A flat key needs something to hold it upright and centred while it turns in a padlock. Measure z forward from the floor of the rear bearing, on the key's axis.

The rear bearing is a recess 5.5 mm across and 0.6 deep. The cover, from z = 11.2 to 12.2, has a 7.7 mm round hole. The face plate, from 13.0 to 13.8, has a 6.5 mm one, and the guide mustn't come out through it.

The key is 2.0 mm thick. Its blade reaches from 1.0 mm above the axis to 2.4 below, and its tip must touch the floor. The bit hangs lower, from z = 2.0 to 11.1. A groove in its left face, 1.2 mm wide and 0.4 deep, lies 0.7 below the axis; blades without it should be refused.

Six levers rest on the guide from z = 4.1 to 11.2, with about 0.5 N together. The lowest key step sweeps a 2.97 mm radius and must still lift its lever. Damp, no servicing, 300,000 a year.

It is a small stepped shaft with a slot along it, so I turn it from free-cutting brass C360, which doesn't rust in its bearings. The slot is sawn and the keyway then broached.

A 5.4 mm journal, 1.5 long, turns in the recess and ends before the bit begins. The barrel under the levers is 3.8 mm across: the lowest step rises 1.07 mm above it, and 0.8 mm cheeks remain beside the slot. The levers' light pressure also holds the slot upright once the key is out.

At the front a 7.6 mm flange turns in the cover's hole. It is wider than the face's 6.5 mm hole, so it stays in, with 0.15 mm free behind the face. A 5.4 mm nose stands in the keyhole, 0.1 below the surface.

The slot is 2.2 mm wide and runs right through, so the tip reaches the floor. A rib 0.4 mm high and 0.8 wide leaves 1.8 mm, which stops a 2.0 mm blade without the groove.

The model, in FreeCAD:

```python
"""Key guide. Its journal turns in the base plate's well, and its flange in the cover, trapped behind the face.
The levers rest on the barrel, and hold the keyway where the key left it.
Drawn with z = 0 at the journal's rear end, 0.05 in front of the well's floor, and y up. The constants that end in _Z
count from the lock's back instead, 2.0 behind that floor."""

import FreeCAD as App
import Part
from FreeCAD import Vector

WALL = 1
FACE_T = 0.8
FACE_R = 1.6
PLAY, END_FLOAT = 0.05, 0.4
RIVET_H, BASE_T, BOLT_T, SPACER_T, LEVER_T, COVER_T = 0.6, 1, 1.5, 0.4, 0.8, 1
CODE = (4.8, 6.8, 3.8, 2.8, 3.8, 5.8)  # the key's lever steps from its axis, tip first
LAYER_PLAY = END_FLOAT / (2 * len(CODE) + 3)
PITCH = SPACER_T + LEVER_T + 2 * LAYER_PLAY
BASE_Z = WALL + RIVET_H
DECK_Z = BASE_Z + BASE_T
WELL_Z = DECK_Z - RIVET_H  # the floor of the base plate's well, on which the key's tip bottoms
SECOND_Z = DECK_Z + LAYER_PLAY
MAIN_Z = SECOND_Z + BOLT_T + LAYER_PLAY
SPACER_Z = MAIN_Z + BOLT_T + LAYER_PLAY
COVER_Z = SPACER_Z + len(CODE) * PITCH
SEAT_Z = COVER_Z + COVER_T
FACE_Z = SEAT_Z + FACE_R
GUIDE_D, GUIDE_CHAMFER = 5.4, 0.2
FLANGE_D = 7.6
BARREL_D = 3.8
JOURNAL_L = 1.5
GUIDE_Z, FLANGE_Z, SHOULDER_Z, NOSE_Z = WELL_Z + PLAY, COVER_Z + 3 * PLAY, FACE_Z - FACE_T - 3 * PLAY, FACE_Z - 2 * PLAY
KEYWAY_W, KEYWAY_TOP, WARD_W, WARD_H = 2.2, 1.05, 0.8, 0.4
SHANK_OFF = 0.7


def keyway():
    """The guide's slot, with the ward that runs in the key's groove."""
    depth = KEYWAY_TOP + FLANGE_D / 2 + 0.5
    slot = Part.makeBox(KEYWAY_W, depth, 2 * FACE_Z, Vector(-KEYWAY_W / 2, KEYWAY_TOP - depth, -FACE_Z))
    ward = Part.makeBox(WARD_H, WARD_W, 2 * FACE_Z, Vector(-KEYWAY_W / 2, -SHANK_OFF - WARD_W / 2, -FACE_Z))
    return slot.cut(ward)


flange_z = FLANGE_Z - GUIDE_Z
shoulder_z = SHOULDER_Z - GUIDE_Z
nose_z = NOSE_Z - GUIDE_Z
profile = [
    (0, 0),
    (GUIDE_D / 2, 0),
    (GUIDE_D / 2, JOURNAL_L),
    (BARREL_D / 2, JOURNAL_L),
    (BARREL_D / 2, flange_z),
    (FLANGE_D / 2, flange_z),
    (FLANGE_D / 2, shoulder_z - GUIDE_CHAMFER),
    (FLANGE_D / 2 - GUIDE_CHAMFER, shoulder_z),
    (GUIDE_D / 2, shoulder_z),
    (GUIDE_D / 2, nose_z - GUIDE_CHAMFER),
    (GUIDE_D / 2 - GUIDE_CHAMFER, nose_z),
    (0, nose_z),
    (0, 0),
]
outline = Part.makePolygon([Vector(r, 0, z) for r, z in profile])
guide = Part.Face(outline).revolve(Vector(0, 0, 0), Vector(0, 0, 1), 360)

result = guide.cut(keyway()).removeSplitter()
Part.show(result)
```
